Design the fixed centre of a flooded thruster motor. It holds the winding and both bearings inside a duct. Distances run downstream from the duct's inlet plane, on the axis.

1. The duct offers four pockets at 90 degrees, 4.6 mm wide, to a radius of 34.6 mm, ending at 11.5 mm. A radial 2.2 mm tapping screw enters each at 7 mm.
2. The winding's core has a 9 mm bore and sits from 9 to 21 mm, bonded.
3. Two flanged sleeves, 5.5 mm across and 4 mm long, seat at -8 and 22 mm and must be in line.
4. A nose 30 mm across closes the front at -8 mm, by two 2.2 mm tapping screws 10.8 mm either side of the axis.
5. A 5 mm cable enters from the nose, 9.5 mm off the axis. Its joints to the winding are potted.
6. The rotating hub, 30 mm across, starts at 6 mm.
7. Thrust 30 N toward the nose; fresh and sea water; 2,000 a year.

Everything hangs on thin members in the propeller's inflow, so these must be slim and still carry 30 N. Four arms take 7.5 N each. Their lens-shaped section is 8.4 mm long in the flow and 2.6 mm thick. The arms slope, so square to their length the section is only 7.1 mm deep. Over 19.5 mm from pod to pocket the stress is about 12 MPa, which polycarbonate bears.

The piece is injection moulded, which makes arms, pod and bearing tube together. The tube's outside is 8.94 mm for the 9 mm core, with a shoulder at 9 mm that sets its place. That is its size at the shoulder; draft narrows it to 8.69 mm at 21 mm, where the adhesive fills 0.16 mm a side. The bore is moulded undersize and drilled to 5.5 mm from end to end, so that both sleeves line up.

The pod's ring is 30 mm across with a 2 mm wall and stops 1 mm short of the hub. A cross web inside it forms a cup on each side for the resin; the cable passes a 5.5 mm hole in it.

Pilots for the 2.2 mm screws are 1.9 mm. A tighter pilot would leave more lasting hoop stress, which cracks polycarbonate.

CAD program (CadQuery, mm):

```python
"""Stator base. Four swept arms carry the pod; the stator is bonded on its bearing tube."""

import cadquery as cq

CABLE_HOLE = 5.5
POD_R = 15
NOSE_Z = -8
POD_WALL = 2
ARM_Z = 7
ARM_END_R = 34.5
ARM_END_W = 4.4
ARM_SEAT = 11.5
WEB_Z, NOSE_SCREW_R, LEAD_R = -0.5, 10.8, 9.5
SLEEVE_D = 5.5
TUBE_END = 22
STATOR_BORE = 9
STATOR_Z = (9, 21)
HUB_Z = (6, 31)
SIDES = (1, -1)

ARMS = (0, 90, 180, 270)
BASE_END, ARM_ROOT_R, ARM_KNEE_R, ARM_CHORD = HUB_Z[0] - 1, POD_R - 1, ARM_END_R - 6.5, 9


def lens(chord, thick, r, z):
    """The section of a strut across the x axis at r: its chord lies along z."""
    return (
        cq.Workplane("YZ", origin=(r, 0, z))
        .moveTo(0.3, -chord / 2)
        .threePointArc((thick / 2, 0), (0.3, chord / 2))
        .lineTo(-0.3, chord / 2)
        .threePointArc((-thick / 2, 0), (-0.3, -chord / 2))
        .close()
        .val()
    )


def arm_end(start=2.5):
    """The block at an arm's end."""
    r, w = ARM_END_R, ARM_END_W
    rows = [
        (start, ARM_KNEE_R + 0.1, r - 0.1, w - 0.2),
        (ARM_Z, ARM_KNEE_R, r, w),
        (ARM_SEAT, ARM_KNEE_R + 0.1, r - 0.1, w - 0.2),
    ]
    sections = [
        cq.Workplane("XY", origin=(0, 0, z))
        .polyline([(r1, -w0 / 2), (r0, -w0 / 2), (r0, w0 / 2), (r1, w0 / 2)])
        .close()
        .val()
        for z, r1, r0, w0 in rows
    ]
    return cq.Workplane(obj=cq.Solid.makeLoft(sections, True))


ARM_PILOT = (1.9, 6.5)  # for thread-forming screws of 2.2 in polycarbonate

inner, seat, core = POD_R - POD_WALL, STATOR_BORE / 2 - 0.03, SLEEVE_D / 2

strut = cq.Solid.makeLoft(
    [
        lens(ARM_CHORD - 0.6, 2.6, r, z)
        for r, z in (
            (ARM_ROOT_R, WEB_Z),
            (POD_R + 0.5, WEB_Z),
            (ARM_KNEE_R - 0.5, ARM_Z),
            (ARM_KNEE_R + 1, ARM_Z),
        )
    ],
    True,
)
pilot = (
    cq.Workplane("YZ", origin=(ARM_END_R, 0, ARM_Z))
    .circle(ARM_PILOT[0] / 2)
    .extrude(-ARM_PILOT[1])
)
arm = cq.Workplane(obj=strut).union(arm_end()).cut(pilot)

part = (
    cq.Workplane("XZ")
    .polyline([
        (POD_R, WEB_Z), (POD_R - 0.1, BASE_END), (inner + 0.1, BASE_END), (inner, WEB_Z + 1),
        (5.6, WEB_Z + 1), (5.45, STATOR_Z[0]), (seat, STATOR_Z[0]), (seat - 0.13, TUBE_END - 0.5),
        (seat - 0.5, TUBE_END), (core, TUBE_END), (core, NOSE_Z), (4.8, NOSE_Z),
        (4.9, WEB_Z - 1), (inner, WEB_Z - 1), (inner + 0.1, NOSE_Z), (POD_R - 0.15, NOSE_Z),
    ])
    .close()
    .revolve(360, (0, 0, 0), (0, 1, 0))
)
for a in ARMS:
    part = part.union(arm.rotate((0, 0, 0), (0, 0, 1), a))

for s in SIDES:
    part = part.union(
        cq.Workplane(
            obj=cq.Solid.makeCone(2.6, 2.75, WEB_Z - NOSE_Z, cq.Vector(0, s * NOSE_SCREW_R, NOSE_Z))
        )
    )
part = part.cut(
    cq.Workplane("XY", origin=(0, 0, NOSE_Z))
    .pushPoints([(0, s * NOSE_SCREW_R) for s in SIDES])
    .circle(ARM_PILOT[0] / 2)
    .extrude(WEB_Z - 0.2 - NOSE_Z)
)
part = part.cut(
    cq.Workplane("XY", origin=(-LEAD_R, 0, WEB_Z + 1)).circle(CABLE_HOLE / 2).extrude(-2)
)

result = part
```
